Each joint of a powered finger turns on a small axle held between two steel cheeks, whose outer faces are 13.6 mm apart and whose inner faces at the knuckle are 9.4 mm apart. The cheeks have 3 mm holes, countersunk for flush M2 x 5 screws, and the knuckle's two bushes have 3.02 mm bores that reach from 0.55 to 4.55 mm on either side of the middle. A push of 40 N on the fingertip, 78 mm away, loads the axle with 3.1 N m sideways; it must go in by hand, survive sweat and come out for service, and eight in each hand make 1,600 a year.

It has to slide through cheeks and bushes, yet stay put. I turn a 2.98 mm tube from stainless 303, which cuts freely at 1,600 a year, and tap it M2 from both ends.

At 11.4 mm long, its ends lie 1.1 mm below the cheeks' faces. The countersunk screws first nip the cheeks; then their cones seat in the 0.2 mm chamfers at the tube's ends, so they can't squeeze the joint shut.

The sideways moment puts about 300 N on each cheek and bends the axle with about 0.49 N m. The tube's section modulus is 2.07 mm³, which gives 240 MPa. That is about the yield of annealed 303, so the bar must be cold drawn. The wall beside the thread is only 0.49 mm; a smaller screw would leave more, but its head would hold less cheek.

The part in OpenSCAD (millimetres):

```openscad
// Finger axle. Slides through its bushes without force; its two screws nip the cheeks and then seat on its ends.

$fn = 96;

AXLE_D = 3;
SLIP = 0.02;
FINGER_AXLE = 5.7;

outer = AXLE_D - SLIP;
bore = 2;
z0 = -FINGER_AXLE;
z1 = FINGER_AXLE;
edge = 0.15;
mouth = 0.2;

r = outer / 2;
b = bore / 2;

rotate_extrude()
    polygon([
        [b, z0 + mouth], [b + mouth, z0],
        [r - edge, z0], [r, z0 + edge],
        [r, z1 - edge], [r - edge, z1],
        [b + mouth, z1], [b, z1 - mouth]
    ]);
```
